- A copper bar, 6 mm wide and 2 mm thick, lies flat in a mould and gets a PA6-GF30 V0 housing moulded round it. This part keeps the bar off the mould's faces and stays in the product.
- It goes on by hand over the bar's front edge; the rear edge is free to grip. It must not fall off before moulding.
- Nearest mould face: 1.1 mm from the bar's flat face. At least 0.8 mm of resin must remain there.
- Room: 8 mm along the bar, 2 mm beyond each edge.
- The melt must be able to flow round it and cover nearly all of it.
- Load: 1 MPa of melt pressure over 37 mm of bar, 1 × 6 × 37 = about 220 N toward either face.
- Two in each product, 40,000 a year.

A C-shaped snap does the job in one push: a 1 mm back at the front edge, a jaw over each face, and barbs that close behind the rear edge. It is injection moulded in PA6-GF30 V0, the same as the housing, so it becomes part of the insulation.

The jaws are 0.8 mm thick. That keeps the 0.8 mm asked and leaves 0.3 mm for the housing to flow over them. Each barb stands in by 0.3 mm. With 6.1 mm from back to barb, the jaw strains 1.5 × 0.8 × 0.3 / 6.1² = 1.0% as it snaps on, close to what this stiff resin should see, so the jaws cannot be much shorter.

The clip is 3 mm wide, but each outer face narrows to a 1 mm crest. Only that crest can touch the mould, and melt covers the slopes. Over the bar's width it bears 220 / (1 × 6) = 37 MPa. The bar has 0.1 mm of play between back and barbs.

The model, in CadQuery:

```python
"""Clip."""

import cadquery as cq

T = 2
BAR_W = 6
CLIP_W = 3
CLIP_TOP = 1
CLIP_T = 0.8
CLIP_BACK = 1
BARB, BARB_L, CLIP_PLAY = 0.3, 1, 0.1


def make_clip():
    # Snaps over a bar from its front edge and keeps it off the faces of the housing's mould; its origin is in the bar
    front, rear, inner, outer = -BAR_W / 2, BAR_W / 2 + CLIP_PLAY, T / 2, T / 2 + CLIP_T
    jaw = [(front, inner), (rear, inner), (rear, inner - BARB), (rear + BARB, inner - BARB), (rear + BARB_L, inner),
           (rear + BARB_L, outer), (front - CLIP_BACK, outer)]
    ridge = [(CLIP_W / 2, inner + BARB), (CLIP_TOP / 2, outer), (-CLIP_TOP / 2, outer), (-CLIP_W / 2, inner + BARB)]
    clip = (
        cq.Workplane("YZ")
        .polyline(jaw + [(y, -z) for y, z in reversed(jaw)])
        .close()
        .extrude(CLIP_W / 2, both=True)
    )
    profile = (
        cq.Workplane("XZ")
        .polyline(ridge + [(x, -z) for x, z in reversed(ridge)])
        .close()
        .extrude(BAR_W, both=True)
    )
    return clip.intersect(profile)


result = make_clip()
```
